Please design the short column between the lower and upper side rails of a mould carrier's base. Both rails are 60 mm square steel tube, wall 4, corner radius 6. Take the lower rail's top face as zero; the upper rail's underside is at 90 mm.

Three columns stand on each side, six per carrier and 720 a year. The outer two on each side stand on the base's mitred corners, where end rails of the same tube meet the side rails. Spring assemblies 44 mm in diameter work in the openings between them, and a spanner has to reach them from outside. The nearest spring axis is 65 mm along the rail from a column's centre. A column can see 5.9 kN of pull from a hinge post each time the mould is clamped. It is closed all round at both ends. Expect foam spills and release agent.

The load is small, so the joint decides the section. A 60 x 60 x 4 tube puts two of its walls in line with walls of the rails: both side walls at a middle column, the two outer walls at a corner. There the force passes from wall to wall; the other two walls stand on a rail's face, which gives a little. The stress is 5,900 N / 868 mm² = 7 MPa, or 14 MPa if the two walls in line take it all.

At 60 mm wide, the column ends 30 mm from its centre and leaves 13 mm to the nearest spring assembly.

It is S235 tube, sawn square to 90 mm, with no end preparation that differs from top to bottom. Both ends are welded shut, so one wall has a 4 mm vent at mid-height.

CAD program (build123d, mm):

```python
"""Base upright. X points up, from the lower rail's top face at x = 0; the vented wall, at -z, faces into the carrier."""

import math
from build123d import *

def tan(degrees):
    return math.tan(math.radians(degrees))


TUBE, TUBE_WALL, TUBE_R = 60, 4, 6
WINDOW_H = 90
VENT_D = 4  # lets the air out of a tube that is welded shut


def sawn(w, h, start, end, wall=0, r=0, mitres=(0, 0)):
    """Bar or tube along X, w wide and h high, with each end mitred in plan."""
    first, last = (tan(m) * w for m in mitres)
    with BuildPart() as bar:
        with BuildSketch(Plane.YZ.offset(start - w)):
            if wall:
                RectangleRounded(w, h, r)
                RectangleRounded(w - 2 * wall, h - 2 * wall, r - wall, mode=Mode.SUBTRACT)
            else:
                Rectangle(w, h)
        extrude(amount=end - start + 2 * w)
        with BuildSketch():
            Polygon((start - first, -w), (end - last, -w), (end + last, w), (start + first, w), align=None)
        extrude(amount=h, both=True, mode=Mode.INTERSECT)
    return bar.part


tube = sawn(TUBE, TUBE, 0, WINDOW_H, TUBE_WALL, TUBE_R)
x = WINDOW_H / 2
h = TUBE

with BuildPart() as part:
    add(tube)
    with Locations(Location((x, 0, -h / 2), (180, 0, 0))):
        Hole(VENT_D / 2, h / 2)

result = part.part
```
